A small water pump stands upright in a floor robot and must neither lift out nor turn, or its hoses pull off. Design the part that holds its top.

- Datum: the pump's axis, with z = 0 on its flat upper end.
- The pump is 16 mm across and weighs 16 g. Its upper edge is rounded by 1 mm, and its foot stands in a fixed ring.
- Two hose spigots, 3.2 mm across and 6 mm high, rise from the upper end at x = ±4 mm. Hoses 3.6 mm across push over them afterwards.
- One chassis boss for a 2.6 mm thread-forming screw stands at (9, -11.5) mm, its top level with z = 0.
- Loads are the pump's weight, its vibration and the tug of the hoses, a few newtons.
- Occasional drips, 10 to 35 °C.
- 100,000 a year.

With a few newtons to hold and one boss to use, a single flat cap will do. It is moulded in ABS, without slides.

The plate is 1.6 mm thick and tapers from the pump to a round ear at the screw, 14.6 mm away. Pump and boss are level, so the plate lies flat on both. A skirt 2 mm deep, with a 16.3 mm bore, slips over the pump's shoulder and keeps it upright.

A slot 11.6 x 3.4 mm takes both spigots. With only 0.2 mm of play across them it also keeps the pump from turning, which a round hole for each spigot would do no better. The hoses go on above the plate.

The level seats have a price: the screw puts no planned squeeze on the pump. If the pump comes out short it can rattle by the difference, and a thin foam disc would then be needed. That is to be tested.

The model, in CadQuery:

```python
"""Pump clamp. A cap on the pump's shoulder, which lies on z = 0, with a screw ear; its slot keys the pump by the spigots."""

import math
import cadquery as cq

THIN = 1.6  # the plate's thickness
LEAD_IN = 0.3
CLEAR_D = 2.9
PUMP = (80, 33)
PUMP_D = 16
PUMP_SCREW = (89, 21.5)


def pear(plane, *circles):
    """Circles (x, r) on the x axis, from +x to -x, joined by their tangents."""
    (xa, ra), (xb, rb) = circles
    c = (rb - ra) / (xa - xb)
    s = math.sqrt(1 - c * c)
    a, b = (xa + ra * c, ra * s), (xb + rb * c, rb * s)
    return (
        cq.Workplane(plane)
        .moveTo(a[0], -a[1])
        .threePointArc((xa + ra, 0), a)
        .lineTo(*b)
        .threePointArc((xb - rb, 0), (b[0], -b[1]))
        .close()
    )


ear = cq.Vector(PUMP_SCREW[0] - PUMP[0], PUMP_SCREW[1] - PUMP[1], 0)
ear_plane = cq.Plane(origin=(0, 0, 0), xDir=ear, normal=(0, 0, 1))
plate = pear(ear_plane, (ear.Length, 3.4), (0, PUMP_D / 2 + 1.8)).extrude(THIN)

collar = (
    cq.Workplane("XY")
    .circle((PUMP_D + 3.2) / 2)
    .circle((PUMP_D + 0.3) / 2)
    .extrude(-2)
    .faces("<Z")
    .edges(cq.selectors.RadiusNthSelector(0))
    .chamfer(LEAD_IN)
)

openings = (
    cq.Workplane("XY")
    .slot2D(11.6, 3.4)
    .extrude(THIN)
    .union(cq.Workplane("XY").center(ear.x, ear.y).circle(CLEAR_D / 2).extrude(THIN))
)

clamp = plate.union(collar).cut(openings)

result = clamp
```
